An outdoor drone cabinet stands and rolls on its four corners. This part closes one corner of the base and carries its running gear.

- Datum: cabinet centre, x lengthways, y across. All frame tubes have their undersides in one plane.
- Tubes to join: end tube x 508 to 538; side tube y 438 to 468; a 45° corner tube whose outer face runs from (409, 468) to (538, 339); inner rail y 275.5 to 300.5.
- The floor sheet ends at x = 255 and y = 296.5. A steel strip, 25 x 137 x 3 mm, is welded on top of this part and covers the joint at x = 255, from the inner rail to the side tube.
- On top stands a steel channel, x 275 to 398, y 319 to 405, that carries a cover's bearing.
- Below: a swivel caster with four M5 screws on a 44 mm square about (397, 389), and an M16 levelling foot at (476, 368) whose stud may rise as far as the tubes' undersides. The stud turns in a tapped steel boss, 30 mm across and 30 mm high, which is welded under this part.
- A 12 mm drain plug is needed in this bay.
- Load: 750 N on the foot in a storm, 650 N on the caster.
- 160 a year, for both hands.

One flat plate can tie four tubes together, close the floor and carry caster and foot. I cut it by laser from 5 mm S235, which welds to the frame.

The thickness comes from the caster screws: M5 in 5 mm gets six turns of thread, while 3 mm would give fewer than four. These holes are tapped after welding, so heat can't distort the threads.

The outline is 275 x 163.5 mm with one corner cut off. Its outer edges stop about 6 mm inside the tubes' outer faces, which leaves a ledge for the weld. The inner edge laps the rail by 2 mm. The foot's axis lies under the corner tube, so the storm load goes into the ring and not into the middle of the plate. An 18 mm hole lets the M16 stud rise while levelling.

The 12 mm drain hole is at (440, 325), clear of the channel. All holes go straight through, so the same plate turned over serves the other hand.

The part in CadQuery (millimetres):

```python
"""Corner plate. Origin under the cabinet's middle; turned over for the other hand."""

import cadquery as cq

CAB_X, CAB_Y, CAB_CORNER = 538, 468, 129  # half length, half width, corner cut
CORNER_PLATE, CORNER_PLATE_X, CORNER_PLATE_Y = 5, 257, 298.5
DRAIN, CORNER_DRAIN_AT = 12, (440, 325)
CASTER_AT = (397, 389)
CASTER_HOLES = 44
FOOT_AT = (476, 368)
FOOT_THREAD = 16

x, y, corner = CAB_X - 6, CAB_Y - 6, CAB_CORNER - 4  # set back for the weld
corner_plate = (
    cq.Workplane("XY")
    .polyline([(CORNER_PLATE_X, CORNER_PLATE_Y), (x, CORNER_PLATE_Y), (x, y - corner), (x - corner, y), (CORNER_PLATE_X, y)])
    .close()
    .extrude(CORNER_PLATE)
    .edges("|Z")
    .fillet(4)
)
caster_holes = (
    cq.Workplane("XY", origin=(*CASTER_AT, 0))
    .rect(CASTER_HOLES, CASTER_HOLES, forConstruction=True)
    .vertices()
    .circle(5 / 2)
    .extrude(CORNER_PLATE)
)
foot_hole = cq.Workplane("XY").moveTo(*FOOT_AT).circle((FOOT_THREAD + 2) / 2).extrude(CORNER_PLATE)
drain_hole = cq.Workplane("XY").moveTo(*CORNER_DRAIN_AT).circle(DRAIN / 2).extrude(CORNER_PLATE)

result = corner_plate.cut(caster_holes).cut(foot_hole).cut(drain_hole)
```
